- Joins two halves of a floor beam end to end. One of these is welded to each half, and two meet face to face.
- Datum: the middle of the beam's section. The tube is 200 mm wide and 250 mm high.
- A rail's seat pads run up to the joint from both sides on top of the tube, so nothing may rise above it. Feet work from below.
- A dust cover's side guides leave 50 mm beside each flank.
- Pull along the beam: 22 kN, from an end stop's blow on the other half.
- The halves must return to the same line after transport.
- An 8 mm earth screw is needed on the outer side, on left and right beams alike.
- 48 a year.

Top and bottom must stay flush with the tube, so the joint can only spread sideways. The flange is 290 x 250 mm, 45 mm wider than the tube on each side. Four holes for M16 sit at ±123 and ±85 mm, which leaves 11 mm between a screw head and the tube.

The plate is S235, cut from 20 mm stock. Welding pulls it out of true, so 3 mm is milled off afterwards and 17 mm stays. Two screws on a side pull 11 kN at 23 mm from the flank: 11,000 x 23 / (250 x 17² / 6) = 21 MPa.

Two 16 mm dowels at ±123 mm bring the halves back into line. A 60 mm hole in the middle vents the tube. Two M8 threads at ±42 mm let one piece serve either beam.

The part in CadQuery (millimetres):

```python
"""Splice flange."""

import cadquery as cq

CLEAR = {3: 3.4, 4: 4.5, 5: 5.5, 6: 6.6, 8: 9, 10: 11, 12: 13.5, 16: 17.5, 20: 22, 24: 26}
BEAM_H = 250
FLANGE_T = 17
FLANGE_W = 290
SPLICE_X, SPLICE_EARTH = 123, 42

result = (
    cq.Workplane("XY")
    .box(FLANGE_W, BEAM_H, FLANGE_T, centered=(True, True, False))
    .edges("|Z")
    .fillet(5)
    .faces(">Z")
    .workplane(origin=(0, 0, FLANGE_T))
    .rarray(2 * SPLICE_X, 170, 2, 2)
    .hole(CLEAR[16])
    .pushPoints([(0, 0)])
    .hole(60)  # vent
    .pushPoints([(-SPLICE_X, 0), (SPLICE_X, 0)])
    .hole(16)
    .pushPoints([(SPLICE_X, -SPLICE_EARTH), (SPLICE_X, SPLICE_EARTH)])
    .hole(8)
)
```
